- A removable cover over the service opening in the top of an aircraft's hub.
- The opening is an octagon, 220 mm from its centre to the flats. Round it lies a level seat, which ends at a slope 245 mm from the centre.
- Eight M4 threads at radius 230, one at the middle of each flat, stand on an aluminium plate below. A 3 mm spacer, 10 mm across, stands on the seat at each.
- The seal is a soft foam strip, 6 mm wide and 4.5 high when free.
- It carries two push-in membrane vents for 12.5 mm holes, and a bought handle with M4 threads 64 mm apart.
- Rain, sun and rotor wash; up to 20 K from the temperature at assembly; lifted by hand at service. No other load.
- Yearly need: 40.

Nothing here needs a formed shape, so the hatch is a flat 2.5 mm sheet of ASA, cut on a router in one clamping. A laser would melt its edges and give off toxic fumes, hydrogen cyanide among them. ASA stands sun and rain.

- **Outline:** 242 mm to the flats covers the seat and leaves 3 mm to the slope. The corners are rounded at 40 mm, which lets the foam strip follow the edge.
- **Seal:** the foam lies between 235.5 and 241.5 mm from the centre, outside the screws. The spacers stop it at 3 mm, a third below its free height, however hard the screws are turned. As the screws are inside the seal, they need sealing washers.
- **Screws:** eight 4.5 mm holes, 176 mm apart, hold the thin sheet down on the foam. They leave 0.25 mm each way; at 20 K the ASA outgrows aluminium by 0.3, so it may bow slightly.
- **Fittings:** two 12.5 mm vent holes, and two 4.5 mm holes for the handle, which sits off-centre and is turned 45°. The handle's screws come from below, also inside the seal, so they need sealing washers under their heads too.

The model, in CadQuery:

```python
"""Hatch."""

import math
import cadquery as cq


def sin(degrees):
    return math.sin(math.radians(degrees))


def cos(degrees):
    return math.cos(math.radians(degrees))


CLEAR = {3: 3.4, 4: 4.5, 5: 5.5, 6: 6.6, 8: 9}  # ISO 273 medium
ARM_COUNT = 8
ARM_STEP = 360 / ARM_COUNT
LID_T = 2.5
HATCH_SCREW_R = 230
HATCH_FLAT = 242
HATCH_VENTS = [(0, 150), (-70, -180)]
HATCH_PULL, PULL_SPAN = (105, -150, 45), 64
ANTENNA_HOLE = 12.5


def octagon(flat):
    """Corners of the octagon with flats at that distance from the centre."""
    corner = flat / cos(ARM_STEP / 2)
    angles = [(i + 0.5) * ARM_STEP for i in range(ARM_COUNT)]
    return [(corner * cos(a), corner * sin(a)) for a in angles]


def make_hatch():
    return (
        cq.Workplane("XY")
        .polyline(octagon(HATCH_FLAT))
        .close()
        .extrude(LID_T)
        .edges("|Z")
        .fillet(40)
        .faces(">Z")
        .workplane(origin=(0, 0, 0))
        .polarArray(HATCH_SCREW_R, 0, 360, ARM_COUNT)
        .hole(CLEAR[4])
        .faces(">Z")
        .workplane(origin=(0, 0, 0))
        .pushPoints(HATCH_VENTS)
        .hole(ANTENNA_HOLE)
        .faces(">Z")
        .workplane(origin=(0, 0, 0))
        .transformed(offset=(*HATCH_PULL[:2], 0), rotate=(0, 0, HATCH_PULL[2]))
        .rarray(PULL_SPAN, 1, 2, 1)
        .hole(CLEAR[4])
    )


result = make_hatch()
```
